A panel ammeter reads the voltage across this element, which must bring a shunt to 1.5 milliohm within 0.5%; its joints and terminals contribute about 0.02 milliohm of that. Two copper terminals face each other 33 mm apart. Each has a level slot 1.1 mm high and 15 wide at the mouth, 4 deep at the middle, with its bottom curved to R9. The element is to be joined there with low resistance, and flux must be able to escape.

It carries 50 A, 60 A for two hours, and 500 A for half a second from cold, in still air from -40 to +60 °C. Yearly need: 100,000, each adjustable to its own reading.

Copper would drift by about 0.4% per kelvin, so the strip is manganin, cropped from slit coil. A thickness of 1 mm leaves 0.05 of solder on each face in the slot. Over 33 mm, a width of 10.4 gives 0.44 x 33 / 10.4 = 1.40 milliohm, or 1.42 with the joints.

That is about 5% low on purpose, because cutting can only raise it. The width is nominal: each coil is slit to suit its own resistance, as one 6% high would leave nothing to cut at 10.4. A slit 0.8 wide and nominally 3 deep, sawn into one edge at mid-span after soldering, brings each shunt to value. It leaves 7.4 mm of width, which carries 6.8 A/mm² at 50 A and is the hottest place.

The ends are rounded to R8.8 and enter 3.8 mm, so they follow the slot with a 0.2 gap behind for flux. The fault's 500² x 0.0015 x 0.5 = 187.5 J warms the 2.9 g of free strip, at 0.41 J/(g K), by about 160 K on average, and about twice that at the slit; this is to be tested. Heat-resistant black paint goes on last and helps it radiate.

The model, in build123d:

```python
"""Resistance strip."""

from build123d import *

SPAN, STRIP_W, STRIP_T = 33, 10.4, 1
SLIT_W, SLIT_DEPTH = 0.8, 3
SLOT_D = 18
SLOT_DEPTH = 4
VENT_GAP = 0.2  # gap behind each rounded end in its terminal's slot, so that flux and air leave on both sides of the strip
STRIP_L = SPAN + 2 * (SLOT_DEPTH - VENT_GAP)
STRIP_END_R = SLOT_D / 2 - VENT_GAP

with BuildPart() as strip:
    with BuildSketch():
        SlotOverall(STRIP_L, 2 * STRIP_END_R)
        Rectangle(STRIP_L, STRIP_W, mode=Mode.INTERSECT)
        with Locations((0, -STRIP_W / 2)):
            Rectangle(SLIT_W, 2 * SLIT_DEPTH, mode=Mode.SUBTRACT)
    extrude(amount=STRIP_T / 2, both=True)

result = strip.part
```
